Design the swinging post that brings vacuum to a cup at a drone's nose. Datum is the 3 mm hinge pin's axis, left to right; up is toward the cup. The fork's gap is 15.6 mm, its floor 13 mm below. Its cheeks rise 6.5 mm, more toward the rear. One stop touches the back, 7.5 mm behind the axis, 13 to 18 mm up. After a 90° swing forward, the other touches the front, 7.5 mm off the axis, 15 to 20 mm up.

The cup's M6 × 1 stud is 12 mm long and seats 48 mm up. An M5 barb with a 7 mm hexagon joins from the left. On the right, a spring pushes on a 2 mm pin, 10 mm up, parallel to the hinge. On one post in two, a 14 mm collar clamps 28 to 38 mm up. Vacuum is 60 kPa; the rim, 69 mm up, takes 20 N sideways. Four a year.

Both stops need flat faces 7.5 mm from the pin, so the lower part is 15 mm square, from 6 mm below the pin to 24 mm above. Its lower corners swing at 9.6 mm and clear the floor. Above, it is turned to 14 mm round, to suit the collar.

I choose acetal bar. It slides on steel, so the 3.1 mm hinge hole needs no bush, and it takes threads that seal. At the foot of the round part, 20 N × 45 mm = 0.9 N m gives 3.4 MPa.

The M6 thread is 13.5 mm deep for the 12 mm stud. A 5 mm bore leads down to the hose port at 17 mm, where the barb's hexagon stays well above the cheek. The bore's point ends at 13.5 mm and the spring pin's hole reaches up to 11 mm, so 2.5 mm of wall keeps the vacuum in. The hinge hole is chamfered on the right and the spring pin's on the left, where each pin enters.

The part in FreeCAD (millimetres):

```python
"""Front stem."""

import math
import FreeCAD as App
import Part
from FreeCAD import Vector

PORT = 5
PORT_DRILL = 4.2
CUP_THREAD = 6
SPRING_PIN = 2
LIP_Z = 95
CUP = (50, 16, 7, 3, 4.4, 8)  # lip, height, neck, wall, hollow, pads
CUP_HEX_H = 5
STEM = 15
STEM_D = 14
STEM_BORE = 5
STEM_TAP = 13.5
STEM_TOP = LIP_Z - CUP[1] - CUP_HEX_H
HINGE_Z = 26
HINGE_HOLE = 3.1
HINGE_TAIL, HINGE_FOOT, HINGE_PORT, HINGE_PEG = 6, 24, 17, 10  # along the front stem
HINGE_LEAD = 0.5


def sink(d, lead=0.5):
    """The cone that chamfers the mouth of a hole which runs down from z = 0."""
    return Part.makeCone(d / 2 - 0.1, d / 2 + lead, lead + 0.1, Vector(0, 0, -lead - 0.1))


def drilled(d, depth):
    """A blind hole down from z = 0, with the drill's point."""
    point = d / 2 / math.tan(math.radians(59))
    hole = Part.makeCylinder(d / 2, depth, Vector(0, 0, -depth))
    return hole.fuse(Part.makeCone(0, d / 2, point, Vector(0, 0, -depth - point)))


def stem(low, foot, port, top):
    """Square at the foot, where the hose comes in; round and hollow up to the cup."""
    body = Part.makeBox(STEM, STEM, foot - low, Vector(-STEM / 2, -STEM / 2, low))
    body = body.fuse(Part.makeCylinder(STEM_D / 2, top - foot, Vector(0, 0, foot)))
    body = body.makeChamfer(0.5, [e for e in body.Edges if e.CenterOfMass.z > top - 0.01])

    body = body.cut(Part.makeCylinder(CUP_THREAD / 2, STEM_TAP, Vector(0, 0, top - STEM_TAP)))
    body = body.cut(drilled(STEM_BORE, top - port + 2).translated(Vector(0, 0, top)))

    depth = STEM / 2 - 2
    place = App.Placement(Vector(-STEM / 2, 0, port), App.Rotation(Vector(0, 1, 0), -90)).toMatrix()
    body = body.cut(Part.makeCylinder(PORT / 2, depth, Vector(0, 0, -depth)).transformed(place))
    body = body.cut(drilled(PORT_DRILL, STEM / 2).transformed(place))

    for d, side, z in ((HINGE_HOLE, 1, 0), (SPRING_PIN, -1, HINGE_PEG)):
        body = body.cut(Part.makeCylinder(d / 2, STEM, Vector(-STEM / 2, 0, z), Vector(1, 0, 0)))
        place = App.Placement(Vector(side * STEM / 2, 0, z), App.Rotation(Vector(0, 1, 0), side * 90))
        body = body.cut(sink(d, HINGE_LEAD).transformed(place.toMatrix()))
    return body


FRONT_STEM = (-HINGE_TAIL, HINGE_FOOT, HINGE_PORT, STEM_TOP - HINGE_Z)

result = stem(*FRONT_STEM)
Part.show(result)
```
